In a robot's arm a 60 mm square servo motor stands shaft down (50 × 3 mm pilot, four M5 screws on a 70 mm circle, put in from above) and must be held so that its belt can be tensioned by moving the motor about 2 mm either way along the arm. Four M5 threads open downward in the arm, 40 mm apart along it and 81 across, centred on the motor and level with the motor's face, in four bosses 14 mm across. The arm is hollow around them, and the plate goes in through an opening 98 mm wide in the arm's underside. The belt pulls with up to 150 N, 28 mm below that face; we build 200 robots a year.

The threads look down and the motor's screws come from above, so a flat plate under the arm's deck serves both: its top face bears on the arm and carries the motor.

Four slots, 5.5 mm wide with 5 mm of travel, let plate and motor slide 2.5 mm either way before the screws are tightened. At 64 by 96 mm the plate carries the whole 60 mm motor flange, passes the 98 mm opening with 1 mm to spare on either side, and has room to slide in the hollow arm.

The motor's screws need threads in the plate, and 8 mm of mild steel gives M5 a full 1.6 diameters. The same thickness takes the belt's moment of 150 × 0.028 = 4.2 N m with little bending.

The outline is laser-cut. The 50 mm pilot bore, the slots and the threads are then cut on the mill, because the pilot has to fit the motor closely. Tumbling and blackening finish it; paint would creep under the clamped faces.

CAD program (build123d, mm):

```python
"""Roll motor plate. Its underside lies on z = 0; its top, at z = 8, meets the motor's face and the arm. x runs along the arm."""

import math
from collections import namedtuple
from build123d import *

CLEAR = {3: 3.4, 4: 4.5, 5: 5.5, 6: 6.6, 8: 9, 10: 11, 12: 13.5}
LEAD_IN = 0.5
Servo = namedtuple("Servo", "frame flange stack brake cap pilot pcd m shaft reach")
ROLL_MOTOR = Servo(60, 7, 68, 0, 60, 50, 70, 5, 14, 30)
PLATE_T = 8
SLOT_TRAVEL = 5
ROLL_PLATE, ROLL_PLATE_SCREWS = (64, 96), (40, 81)
UP = (Align.CENTER, Align.CENTER, Align.MIN)
AXIS = [(0, 0)]


def tan(angle):
    return math.tan(math.radians(angle))


def polar(r, angle):
    return r * math.cos(math.radians(angle)), r * math.sin(math.radians(angle))


def bolt_circle(pcd, count, start=0, x=0):
    return shifted([polar(pcd / 2, start + 360 * k / count) for k in range(count)], x)


def corners(length, width, x=0, y=0):
    return [(x + i * length / 2, y + j * width / 2) for i, j in ((1, 1), (-1, 1), (-1, -1), (1, -1))]


def shifted(points, dx, dy=0):
    return [(x + dx, y + dy) for x, y in points]


def on_top(points, z):
    return [Pos(x, y, z) for x, y in points]


def motor_circle(motor):
    return bolt_circle(motor.pcd, 4, 45)


def outline(points, plane=Plane.XY, radius=0):
    with BuildSketch(plane) as sketch:
        Polygon(*points, align=None)
        if radius:
            fillet(sketch.vertices(), radius)
    return sketch.sketch


def turned(points, mode=Mode.ADD):
    """Revolves a half section of (radius, z) about z."""
    revolve(outline(points, Plane.XZ), Axis.Z, mode=mode)


def boss(d, z0, z1, points=AXIS, mode=Mode.ADD):
    with Locations(*on_top(points, min(z0, z1))):
        Cylinder(d / 2, abs(z1 - z0), align=UP, mode=mode)


def bore(d, z0, z1, points=AXIS):
    boss(d, z0, z1, points, Mode.SUBTRACT)


def sink(places, steps):
    """Cuts a round hole below each place; steps: (radius, depth) from the mouth inward."""
    with BuildPart(mode=Mode.PRIVATE) as cutter:
        turned([(0, -steps[0][1]), *[(r, -deep) for r, deep in steps], *([(0, -steps[-1][1])] if steps[-1][0] else [])])
    with Locations(*places):
        add(cutter.part, mode=Mode.SUBTRACT)


def seat(places, d, deep, lead=LEAD_IN, angle=45):
    """A bore that fits, with its lead-in."""
    sink(places, [(d / 2 + lead * tan(angle), 0), (d / 2, lead), (d / 2, deep)])


size = ROLL_PLATE
screws = ROLL_PLATE_SCREWS
motor = ROLL_MOTOR

with BuildPart() as plate:
    with BuildSketch():
        RectangleRounded(*size, 6)
        with Locations(*corners(*screws)):
            SlotCenterToCenter(SLOT_TRAVEL, CLEAR[5], mode=Mode.SUBTRACT)  # the motor slides to tension its belt
    extrude(amount=PLATE_T)
    seat(on_top(AXIS, PLATE_T), motor.pilot, PLATE_T)
    bore(motor.m, 0, PLATE_T, motor_circle(motor))

result = plate.part
```
